Five times a year, a support is needed that holds a right forearm, palm down, on a force sensor. From the centre of the sensor's face, x runs to the hand, y to the thumb. The forearm is 76 × 61 mm, the wrist at x = 120 is 60 × 42, and the hand turns 18° toward the little finger. Four straps, 20 × 1.5 mm, cross at 1, 51, 120 and 160 mm along the arm. The arm's underside stays within 50 mm of the face and rests on a 44 × 32 × 2 mm pad.

The face has a 70 mm centring, 3 mm high above an 80 mm housing that must stay free, a 5 mm dowel standing 2.5 mm out at 90° on a 60 mm circle, and six M6 screws on the same circle from 0°. Each clamps a bonded bush, 9 mm outside and 6 long, under a 12 mm washer. Loads are 100 N at wrist or palm, and 2.5 kN or 50 N m at the face. It touches skin and is wiped.

The arm must get in sideways, because a hand will not pass a wrist-sized hole. So this is a C-shaped shell, open toward the little finger, with a thumb hole. Sintered PA12 allows a wall that varies; it is tumbled for the skin and lacquered for wiping.

An open shell twists. The 4 mm wall therefore swells to 18 mm on the thumb side, a keel runs under the wrist, and the shell grows straight out of a 76 mm pedestal, which holds the pad's bed 13 mm above the face. I estimate 1 mm of movement at the wrist under 100 N, to be tested.

Over the pad there is 61 mm of height; near the elbow end it is about 59, and the soft forearm must take up the difference. At the wrist the room tapers from about 53 to 43 mm, so the straps draw the arm into a wedge. They pass through 21 × 4 mm slots along both rims.

The pedestal's skirt reaches 1.5 mm over the centring and stays 1.5 mm off the housing. At 50 N m a bush sees 555 N, or 3.3 MPa on its bond. Two screws are reached through holes in the crown. Vents let the skin breathe.

The part in FreeCAD (millimetres):

```python
"""Splint. x and y are the brief's; z = 0 lies 19 mm above the sensor's face."""

import FreeCAD as App
import Part
from FreeCAD import Vector
import math

LEAD_IN = 0.5
BOLT_R = 30
BOLT_ANGLES = range(15, 360, 60)
DOWEL_ANGLE = 45
DOWEL_D = 5
BUSH_SEAT = 9.4
SPLINT_BUSH_L = 6
ADAPTER_D, ADAPTER_PILOT, ADAPTER_DOWEL = 76, 70.6, 5.6
PEDESTAL_H, PEDESTAL_SKIRT = 19, 1.5
PEDESTAL_CBORE_D, DRIVER_HOLE = 12.6, 6.5  # two of the screws are reached through the crown
ARM_ANGLE = -45
WRIST_START, WRIST_R, WRIST_ANGLE = 60, 120, 18  # the hand turns toward the little finger
SHELL_T, SHELL_END_T = 4, 2.5
SHELL_ROWS = (
    (-52, -22, -3.5, 24, 44, 17, 59, 26, 59, 5, 0, 0, 0),
    (-48, -31, -4, 24, 44, 19, 59, 24, 59, 6, 0, 0, 0),
    (-40, -37, -5, 24, 44, 20, 59, 22, 59, 7, 1, 0, 0),
    (-27, -40, -6, 24, 44, 21, 59, 18, 59, 8, 4, 0, 0),
    (-10, -41, -6.5, 24, 44, 22, 59, 14, 59, 9, 8, 0, 0),
    (10, -41, -6.5, 24, 43, 22, 59, 12, 58.5, 9.5, 11, 0, 0),
    (30, -39, -3.5, 24, 42, 23, 58.5, 10, 58, 7, 13, 0, 0),
    (50, -37, 1, 23, 40, 24, 58, 7, 57.5, 3, 14, 1, 0),
    (70, -33, 2, 22, 38, 24, 57.5, 1, 56.5, 2, 14, 2, 3),
    (90, -17, 0.5, 22, 37, 24, 56.5, -11, 55.5, 1, 14, 3, 7),
    (110, -6, -1.5, 22, 37, 24, 56, -18, 55, -0.5, 13, 3, 10),
    (130, -4, -2, 22, 38, 24, 55, -18, 54.5, -1, 11, 3, 10),
    (150, -2, 0, 22, 40, 24, 54, -13, 52.5, -2, 10, 4, 8),
    (170, -1, 3.5, 21, 41, 23, 53, -11, 51.5, -3, 8.5, 5, 7),
    (185, 2, 8, 19, 40, 21, 52, -2, 50.5, -3.5, 6.5, 5.5, 5),
    (197, 6, 11, 17, 38, 18, 50, 7, 49, -3, 4.5, 4, 2),
    (204, 12, 12.5, 15, 37, 15, 48.5, 14, 48, -1.5, 2, 2, 0),
    (208, 21, 13, 14, 37, 14, 48, 21, 48, 0, 0, 0, 0),
)
RIM_W, BROW_W, FLOOR_SHARE = 8, 26, 0.3  # the wall stays plain along each rim; behind that the crown swells over this width, the floor over this share of its own
THUMB_AT, THUMB_L, THUMB_W, THUMB_SHARE = 161, 42, 26, 0.65  # the share: how far up the lower radius its middle lies
THUMB_DEPTH, THUMB_FLARE, THUMB_EDGE = 16, 6, 1.2
CELL_L, CELL_W, CELL_PITCH, CELL_BORDER, CELL_COLUMNS = 12, 8.5, 14, 13, range(-30, 170, 14)
PALM_CELL_L, PALM_CELL_W, PALM_CELL_PITCH, PALM_BORDER, PALM_COLUMNS = 7, 5.5, 9.5, 7, (184, 192, 200)
CELL_DEPTH, CELL_ABOVE, FLOOR_COLUMNS = 26, 28, (*CELL_COLUMNS[6:9], *PALM_COLUMNS[1:])  # only these columns of vents run down into the floor
SLOT_L, SLOT_W, SLOT_IN = 21, 4, 7  # strap slots, from the middle of the rim
LINER_L = 44
LINER_W = 32
LINER_Y = 2
LINER_Z = -6
WRAP_R = 3.5
STRAPS = (
    (1, ((2, 20, 36),), ((-29.5, 19.5, 10), (-7, -10, 42), (-54, -52, 0))),
    (51, ((-10, 22, 29.5),), ((-32.7, 23.5, 10), (-44, -15, 0))),
    (120, ((-7, 28, 24), (-23, 42, 7.5)), ((-7, -19.5, 0),)),
    (160, ((-6, 27, 20.5),), ((-36, 4.5, -15), (-53, -21, -32), (-63, -59, 0))),
)


def polar(radius, angle, z=0):
    return Vector(radius * math.cos(math.radians(angle)), radius * math.sin(math.radians(angle)), z)


SPLINT_BOLTS = [polar(BOLT_R, a - ARM_ANGLE) for a in BOLT_ANGLES]
CROWN_HOLES = [p for p in SPLINT_BOLTS if p.y > BOLT_R / 2]


def straights(circles):
    """The straight runs (start, end, heading) of a band laid round circles (y, z, radius); a positive radius turns left."""
    runs = []
    for (y0, z0, r0), (y1, z1, r1) in zip(circles, circles[1:]):
        heading = math.degrees(math.atan2(z1 - z0, y1 - y0) - math.asin((r1 - r0) / math.hypot(y1 - y0, z1 - z0)))
        runs.append((Vector(y0, z0, 0) + polar(r0, heading - 90), Vector(y1, z1, 0) + polar(r1, heading - 90), heading))
    return runs


def turns(circles):
    """The angle through which that band turns on each circle between its ends."""
    runs = straights(circles)
    return [(b[2] - a[2]) % math.copysign(360, r) for a, b, (_, _, r) in zip(runs, runs[1:], circles[1:])]


def band_line(circles, offset=0):
    """Lines and arcs of that band, offset to its left."""
    runs = [(a + polar(offset, h + 90), b + polar(offset, h + 90), h) for a, b, h in straights(circles)]
    edges = [Part.LineSegment(*runs[0][:2]).toShape()]
    for (_, end, heading), (start, stop, _), (y, z, r), turn in zip(runs, runs[1:], circles[1:], turns(circles)):
        middle = Vector(y, z, 0) + polar(r - offset, heading + turn / 2 - 90)
        edges += [Part.Arc(end, middle, start).toShape(), Part.LineSegment(start, stop).toShape()]
    return edges


def point_along(edges, run):
    """The point and the tangent so far along a row of lines and arcs."""
    for edge in edges[:-1]:
        if run <= edge.Length:
            break
        run -= edge.Length
    else:
        edge = edges[-1]
    first, last = edge.ParameterRange
    at = first + (last - first) * min(run / edge.Length, 1)
    return edge.valueAt(at), edge.tangentAt(at)


def make_plane(origin, x_dir, z_dir):
    return App.Placement(origin, App.Rotation(x_dir, z_dir.cross(x_dir), z_dir, "ZXY"))


def station(s):
    """The plane across the arm at s along it."""
    bent = min(max(math.degrees((s - WRIST_START) / WRIST_R), 0), WRIST_ANGLE)
    on_arc = Vector(WRIST_START, -WRIST_R, 0) + polar(WRIST_R, 90 - bent)
    return make_plane(on_arc + polar(s - WRIST_START - WRIST_R * math.radians(bent), -bent), polar(1, 90 - bent), polar(1, -bent))


def ease(value, start, end):
    """Rises smoothly from 0 at start to 1 at end."""
    return math.sin(math.pi / 2 * min(max((value - start) / (end - start), 0), 1)) ** 2


def shell_row(s):
    a, b = next((a, b) for a, b in zip(SHELL_ROWS, SHELL_ROWS[1:]) if s <= b[0])
    return [u + (v - u) * (s - a[0]) / (b[0] - a[0]) for u, v in zip(a[1:], b[1:])]


def shell_line(s):
    """The middle of the plain wall at s, from the lower lip round the thumb side to the upper lip."""
    lip, floor, low_r, side, top_r, crown, top_y, top_z, *_ = shell_row(s)
    return [(lip, floor, 0), (side - low_r, floor + low_r, low_r), (side - top_r, crown - top_r, top_r), (top_y, top_z, 0)]


def shell_point(s, offset, plain):
    """Where a point of the plain wall, so far inside its middle, comes to lie: spine and keel move the outer face, the brow the inner one, the brim both."""
    lip, floor, _, side, _, crown, top_y, _, brim, spine, keel, brow = shell_row(s)
    y, z = plain.x, plain.y
    high = (z - floor - offset) / (crown - floor - 2 * offset)
    inboard = ease(y - lip - RIM_W, 0, FLOOR_SHARE * (side - lip))
    z += brim * (1 - high) * (1 - inboard)
    if offset < 0:
        return Vector(y + spine * ease(y, max(lip, top_y), side), z - keel * (1 - high) * inboard, 0)
    if offset > 0:
        return Vector(y, z - brow * high * ease(y - top_y - RIM_W, 0, BROW_W), 0)
    return Vector(y, z, 0)


def clamped_spline(points, start, end):
    """The cubic spline through points at parameters 0, 1, 2 ... with these derivatives at its ends."""
    last = len(points) - 1
    slopes, weights = [start], [0]
    for before, after in zip(points, points[2:]):
        weights.append(1 / (4 - weights[-1]))
        slopes.append(((after - before) * 3 - slopes[-1]) * weights[-1])
    slopes.append(end)
    for k in range(last - 1, 0, -1):
        slopes[k] = slopes[k] - slopes[k + 1] * weights[k]
    ahead = [p + m * (1 / 3) for p, m in zip(points, slopes)]
    behind = [p - m * (1 / 3) for p, m in zip(points, slopes)]
    poles = [points[0], ahead[0]] + [ahead[k] * 2 - behind[k + 1] for k in range(1, last)] + [behind[-1], points[-1]]
    curve = Part.BSplineCurve()
    curve.buildFromPolesMultsKnots(poles, [4] + [1] * (last - 1) + [4], [float(k) for k in range(last + 1)], False, 3)
    return curve.toShape()


def shell_face(s, offset, steps=30):
    line = band_line(shell_line(s), offset)
    step = sum(e.Length for e in line) / steps
    plain = [point_along(line, k * step) for k in range(steps + 1)]
    return clamped_spline([shell_point(s, offset, point) for point, _ in plain], plain[0][1] * step, plain[-1][1] * step)


def lower_lip(s):
    return shell_point(s, 0, Vector(*shell_line(s)[0]))


def shell_rim(a, b, end, bulge):
    """The round rim between two faces of the wall, at their start (0) or end (1)."""
    at_a, at_b = a.ParameterRange[end], b.ParameterRange[end]
    start, stop = a.valueAt(at_a), b.valueAt(at_b)
    curve = Part.BezierCurve()
    curve.setPoles([start, start + a.tangentAt(at_a) * bulge, stop + b.tangentAt(at_b) * bulge, stop])
    return curve.toShape()


def shell_section(s, wall):
    """The C-shaped section at s: two smooth faces and two round rims."""
    outer, inner = shell_face(s, -wall / 2), shell_face(s, wall / 2)
    lower = shell_rim(inner, outer, 0, -wall * 2 / 3)
    upper = shell_rim(outer, inner, 1, wall * 2 / 3)
    section = Part.Wire([lower, outer, upper, inner])
    section.Placement = station(s)
    return section


def room_section(s):
    """The room for the arm at s, out to the middle of the wall."""
    middle = shell_face(s, 0)
    start, end = (middle.valueAt(u) for u in middle.ParameterRange)
    corner = Vector(start.x, end.y, 0)
    section = Part.Wire([middle, Part.LineSegment(end, corner).toShape(), Part.LineSegment(corner, start).toShape()])
    section.Placement = station(s)
    return section


def on_shell(s, run):
    """A plane on the inner face at s, so far round the plain wall from the lower lip (from the upper lip if negative)."""
    line, across = band_line(shell_line(s), SHELL_T / 2), station(s)
    point, way = point_along(line, run % sum(e.Length for e in line))
    x_dir, y_dir, z_dir = (across.Rotation.multVec(v) for v in (Vector(1, 0, 0), Vector(0, 1, 0), Vector(0, 0, 1)))
    return make_plane(across.multVec(shell_point(s, SHELL_T / 2, point)), z_dir, y_dir * way.x - x_dir * way.y)


def thumb_plane():
    lip, corner = band_line(shell_line(THUMB_AT), SHELL_T / 2)[:2]
    return on_shell(THUMB_AT, lip.Length + corner.Length * THUMB_SHARE)


def cells(columns, size, pitch, border):
    """Staggered vents, clear of the rims, the straps, the driver's holes and the thumb hole."""
    to_thumb, planes = thumb_plane().inverse(), []
    for k, s in enumerate(columns):
        edges = band_line(shell_line(s), SHELL_T / 2)
        length, middle = sum(e.Length for e in edges), edges[0].Length + edges[1].Length + edges[2].Length / 2
        for run in (middle + pitch * (n + k % 2 / 2) for n in range(-6, 6)):
            if border < run < length - border:
                plane = on_shell(s, run)
                at, off = plane.Base, to_thumb.multVec(plane.Base)
                at_driver = any(math.hypot(at.x - p.x, at.y - p.y) < DRIVER_HOLE / 2 + size for p in CROWN_HOLES)
                at_strap = min(run, length - run) < SLOT_IN + SLOT_W + size and any(abs(s - strap[0]) < SLOT_L / 2 + SLOT_W + size for strap in STRAPS)
                at_thumb = math.hypot(off.x / (THUMB_L / 2 + size), math.hypot(off.y, off.z) / ((THUMB_W + THUMB_FLARE) / 2 + size)) < 1
                if (at.z > CELL_ABOVE or s in FLOOR_COLUMNS) and not (at_driver or at_strap or at_thumb):
                    planes.append(plane)
    return planes


def rounded_box(length, width, radius, bottom, height):
    """A box centred on the z axis, with round upright edges."""
    box = Part.makeBox(length, width, height, Vector(-length / 2, -width / 2, bottom))
    return box.makeFillet(radius, [e for e in box.Edges if e.BoundBox.ZLength > height / 2])


def make_pedestal():
    """It stands on the sensor and rises into the wall."""
    base = Vector(0, 0, -PEDESTAL_H - PEDESTAL_SKIRT)
    pedestal = Part.makeCylinder(ADAPTER_D / 2, 2 * PEDESTAL_H, base)
    pedestal = pedestal.cut(Part.makeCylinder(ADAPTER_PILOT / 2, PEDESTAL_SKIRT, base))
    pedestal = pedestal.makeChamfer(LEAD_IN, [e for e in pedestal.Edges if e.CenterOfMass.z < base.z + 0.01])
    pedestal = pedestal.cut(Part.makeLoft([room_section(row[0]) for row in SHELL_ROWS if row[0] < WRIST_START], True, False, False, 8))
    # room for the first strap
    room = rounded_box(SLOT_L + 1, 2 * SLOT_IN + SLOT_W + 1, 2.5, -2 * WRAP_R, 4 * WRAP_R)
    return pedestal.cut(room.translated(station(STRAPS[0][0]).multVec(lower_lip(STRAPS[0][0]))))


def make_splint():
    splint = Part.makeLoft([shell_section(row[0], SHELL_T if row in SHELL_ROWS[1:-1] else SHELL_END_T) for row in SHELL_ROWS], True, False, False, 8)
    splint = splint.fuse(make_pedestal())

    # the thumb hole widens outward and has round edges
    thumb, ovals = thumb_plane(), []
    for depth, flare in ((THUMB_DEPTH / 2, 0), (-THUMB_DEPTH, THUMB_FLARE)):
        oval = Part.Wire([Part.Ellipse(Vector(0, 0, 0), THUMB_L / 2, THUMB_W / 2 + flare).toShape()])
        oval.Placement = thumb * App.Placement(Vector(0, 0, depth), App.Rotation())
        ovals.append(oval)
    splint = splint.cut(Part.makeLoft(ovals, True, False, False, 8))
    splint = splint.makeFillet(THUMB_EDGE, [e for e in splint.Edges if e.Length > THUMB_W / 2 and (e.CenterOfMass - thumb.Base).Length < THUMB_W / 2])

    for columns, long, wide, *layout in ((CELL_COLUMNS, CELL_L, CELL_W, CELL_PITCH, CELL_BORDER), (PALM_COLUMNS, PALM_CELL_L, PALM_CELL_W, PALM_CELL_PITCH, PALM_BORDER)):
        # a long hexagon with round corners
        corners = [polar(0.45 if angle % 60 else 0.5, angle) for angle in range(0, 360, 30)]
        outline = Part.BSplineCurve()
        outline.interpolate(Points=[Vector(p.x * long, p.y * wide, SHELL_T - CELL_DEPTH) for p in corners], PeriodicFlag=True)
        cell = Part.Face(Part.Wire([outline.toShape()])).extrude(Vector(0, 0, CELL_DEPTH))
        splint = splint.cut([cell.transformed(plane.toMatrix()) for plane in cells(columns, wide, *layout)])

    slot = rounded_box(SLOT_L, SLOT_W, 1.5, -2 * SHELL_T, 3 * SHELL_T)
    splint = splint.cut([slot.transformed(on_shell(strap[0], run).toMatrix()) for strap in STRAPS for run in (SLOT_IN, -SLOT_IN)])

    # bed of the liner
    splint = splint.cut(rounded_box(LINER_L + 1, LINER_W + 1, 8.5, LINER_Z, PEDESTAL_H).translated(Vector(0, LINER_Y, 0)))

    splint = splint.cut([Part.makeCylinder(BUSH_SEAT / 2, SPLINT_BUSH_L, p + Vector(0, 0, -PEDESTAL_H)) for p in SPLINT_BOLTS])
    splint = splint.cut([Part.makeCylinder(PEDESTAL_CBORE_D / 2, PEDESTAL_H + SPLINT_BUSH_L, p + Vector(0, 0, SPLINT_BUSH_L - PEDESTAL_H)) for p in SPLINT_BOLTS])
    splint = splint.cut([Part.makeCylinder(DRIVER_HOLE / 2, ADAPTER_D, p) for p in CROWN_HOLES])
    return splint.cut(Part.makeCylinder(ADAPTER_DOWEL / 2, DOWEL_D, polar(BOLT_R, DOWEL_ANGLE - ARM_ANGLE, -PEDESTAL_H)))


result = make_splint()
Part.show(result)
```
